A humanoid's trunk frame needs a skin over the right half of its chest and shoulder, against touch only; one is made a year. From the point where the shoulder axis leaves the frame's flank, which is 126 mm from the middle plane, the flank has M3 threads 88 mm behind and 47 ahead, at 11 and 211 below, a 26 mm cable port 60 behind and 36 below, and a gear 66 mm across that stands out 53 mm round the axis; the frame's top is 44 mm up, where a neck drive 38 mm across rises in the middle plane 19 ahead, with a cable port 24 behind. The neighbours are a waist cover, whose flank is 31 mm outside the frame and ends 241.5 below, a front cover that begins 68 ahead, the left half at the middle plane, a backpack 257 mm wide that begins 104.5 behind, and a lifting lug that rises from the frame's rear corner, its front face 106 behind.

Flank, sloping shoulder and roof belong in one shell, with long bosses inside. That shape would need a large, deep mould, and one piece a year cannot pay for it, so the cover is printed in resin and painted. It is 2.5 mm thick, but only 1.8 to 2 mm on the sloping shoulder, which still prints well and serves against touch.

The flank continues the waist cover's line, 31 mm off the frame. Four bosses, 12 mm across, bridge that gap. Each has a well that puts the screw's head 4 mm from the frame, so short M3 × 10 screws do and the skin is not pulled in.

A 69 mm hole leaves the shoulder gear 1.5 mm all round, and a 26 mm hole continues the cable port. The roof is cut to a 22 mm radius round the neck drive, and on back to its cable port. At the rear the wall is open to the backpack, and the roof is notched so that the cover slides on sideways past the lug. Seams to front and left are 0.5 mm wide, the waist's 1 mm.

The model, in CadQuery:

```python
"""Chest right cover. x is forward, y left and z up; the point where the shoulder axis leaves the frame's flank is at (8, -126, 556).
The cover is drawn on the left, and mirrored at the end."""

import math
import cadquery as cq

SHOULDER_X = 8
SHOULDER_Z = 556
HEAD_X = 27
CLEAR = 3.4
CAP_HEAD = 5.5  # ISO 4762
PORT_D = 26  # a cable port: it passes a loom's plug, and takes a slit grommet
HOUSING_WALL = 3
G17_OD = 60
G17_RADIUS = G17_OD / 2 + HOUSING_WALL
FRAME_REAR = -98
FRAME_HALF = 126
FRAME_TOP = 600
TRUNK_ROWS = [(315, 157, 90, 128, 100), (640, 157, 165, 212, 45)]
TRUNK_TOP, CHEST_SLOPE, WAIST_Z, SEAM_X, SEAM, SKIN_T = 612, [(168, 462), (95, 605)], 315, 76, 0.5, 2.5
CHEST_SIDE_SCREWS = [(-80, 345), (55, 345), (-80, 545), (55, 545)]
ARM_PORT = (-52, 520)
NECK_PORT_X = -16


def band(circles, z, inset=0):
    """The outline, at height z, of a band drawn anticlockwise round circles (x, y, radius)."""
    circles = [(x, y, r - inset) for x, y, r in circles]
    normals = [math.atan2(d - b, c - a) - math.acos((r - s) / math.hypot(c - a, d - b))
               for (a, b, r), (c, d, s) in zip(circles, circles[1:] + circles[:1])]
    on = lambda circle, a: (circle[0] + circle[2] * math.cos(a), circle[1] + circle[2] * math.sin(a))
    wire = cq.Workplane("XY", origin=(0, 0, z))
    for i, circle in enumerate(circles):
        before, after = normals[i - 1], normals[i]
        turn = (after - before) % math.tau
        start = on(circle, before)
        wire = wire.lineTo(*start) if i else wire.moveTo(*start)
        wire = wire.threePointArc(on(circle, before + turn / 2), on(circle, after))
    return wire.close()


def block(low, high):
    """A box between two opposite corners."""
    size = [b - a for a, b in zip(low, high)]
    return cq.Workplane("XY", origin=low).box(*size, centered=False)


def rods(spots, diameter, y0, y1):
    """Cylinders along y at the spots (x, z)."""
    return cq.Workplane("XZ", origin=(0, y0, 0)).pushPoints(spots).circle(diameter / 2).extrude(y0 - y1)


def trunk_section(row, wall):
    z, half, flank, front, flat = row
    left = [(front - 20, flat, 20), (flank - 8, half - 8, 8), (FRAME_REAR + 5, half - 5, 5)]
    return band(left + [(x, -y, r) for x, y, r in left[::-1]], z, wall)


def trunk_body(wall):
    """The trunk above the waist as one solid, less wall all round, but only about three quarters of it at the sloping shoulders:
    flat flanks, a faceted front, and a chest that slopes back to the neck."""
    (x0, z0), (x1, z1) = CHEST_SLOPE
    slope = lambda z: x0 + (x1 - x0) * (z - z0) / (z1 - z0) - 1.12 * wall
    top = TRUNK_TOP - wall
    body = cq.Solid.makeLoft([trunk_section(row, wall).val() for row in TRUNK_ROWS], True)
    chest = (
        cq.Workplane("XZ")
        .polyline([(-120, 100), (slope(400), 100), (slope(400), 400), (slope(top), top), (-120, top)])
        .close()
        .extrude(200, both=True)
        .edges("|Y and >Z").edges(">X")
        .fillet(24)
    )
    shoulders = (
        cq.Workplane("YZ", origin=(-150, 0, 0))
        .polyline([(-175, 100), (175, 100), (175, 574 - 1.4 * wall), (140, top + 0.5),
                   (-140, top + 0.5), (-175, 574 - 1.4 * wall)])
        .close()
        .extrude(400)
        .edges("|X and >Z")
        .fillet(20)
    )
    return cq.Workplane(obj=body).intersect(chest).intersect(shoulders)


z0 = WAIST_Z + SEAM
z1 = 620
screws = CHEST_SIDE_SCREWS

# The skin, with bosses that stand on the frame
cover = (
    trunk_body(0)
    .cut(trunk_body(SKIN_T))
    .intersect(block((-120, SEAM / 2, z0), (SEAM_X - SEAM, 200, z1)))
)
bosses = rods(screws, 12, FRAME_HALF, FRAME_HALF + 120).intersect(trunk_body(SKIN_T / 2))
cover = cover.union(bosses)

# Each screw's head lies in a well above the boss's floor
cover = cover.cut(rods(screws, CAP_HEAD + 1.2, FRAME_HALF + 4, FRAME_HALF + 120))
cover = cover.cut(rods(screws, CLEAR, FRAME_HALF, FRAME_HALF + 120))

cover = cover.cut(block((-120, -10, 100), (FRAME_REAR + 6, FRAME_HALF + 3.5, FRAME_TOP + 1)))
cover = cover.cut(rods([(SHOULDER_X, SHOULDER_Z)], 2 * G17_RADIUS + 3, 130, 170))
cover = cover.cut(rods([ARM_PORT], PORT_D, 130, 170))
cover = cover.cut(band([(HEAD_X, 0, 22), (NECK_PORT_X, 0, 9)], FRAME_TOP).extrude(620 - FRAME_TOP))
# the cover slides past the lifting lug
cover = cover.cut(block((-120, -10, FRAME_TOP), (FRAME_REAR + SEAM, FRAME_HALF + 3.5, 620)))

result = cover.mirror("XZ")
```
